The long hot pipe of a pulse-jet fogger leads gas from the combustion chamber to the place where liquid is sprayed in and turns to fog. Distances start at the flat front face of the chamber's cone.

Requirements:
- The cone's face has a 31 mm hole. The joint must be gas tight, with no step in the bore.
- A threaded socket, 13.92 mm outside, is to be welded into the pipe's side 590 mm along.
- At least 60 mm of hot pipe must follow the spray point.
- An outlet tube of 61.1 mm bore surrounds the pipe from 30 to 735 mm. The pipe must end inside it, hot or cold, so that cooling air mixes in.
- A three-armed spider, 2 mm thick with a 34.2 mm hole, is to be welded round the pipe 510 mm along. It slides in the outlet tube and keeps the pipe in the middle.
- The gas heats the pipe by about 600 K.
- 60 a year; the users' hand tools must not be needed on this part.

A tube, sawn to length, does it: 34 mm outside with a 1.5 mm wall. That leaves a 31 mm bore, flush with the cone's hole, and the square end butts on the cone's face for a TIG weld.

The pipe is 670 mm long, so 80 mm follow the spray point. Heated by 600 K it grows 670 × 18e-6 × 600 = 7 mm, and its end still lies over 50 mm inside the outlet tube. It is fixed at the cone only; the spider carries it farther along and slides, so the pipe is left free to grow forward.

One 14 mm hole through one wall takes the socket. 304 welds readily and stands the heat, though it will scale in time, so the pipe has to count as a part that wears.

The part in CadQuery (millimetres):

```python
"""Resonator. It lies along x, and the cone's front face is x = 30: take 30 off x for the distance along the pipe."""

import cadquery as cq

CHAMBER_T = 1.5
CONE_END = 30
RESONATOR_D = 34
RESONATOR_END = 700
NOZZLE_X = 620
SOCKET_D = 14
SECTION = "YZ"  # sketches of (y, z), extruded along x


def tube(d, wall, start, end):
    return (
        cq.Workplane(SECTION)
        .workplane(offset=start)
        .circle(d / 2)
        .circle(d / 2 - wall)
        .extrude(end - start)
    )


socket = cq.Workplane("XY", origin=(NOZZLE_X, 0, 0)).circle(SOCKET_D / 2).extrude(-RESONATOR_D)
pipe = tube(RESONATOR_D, CHAMBER_T, CONE_END, RESONATOR_END).cut(socket)

result = pipe
```
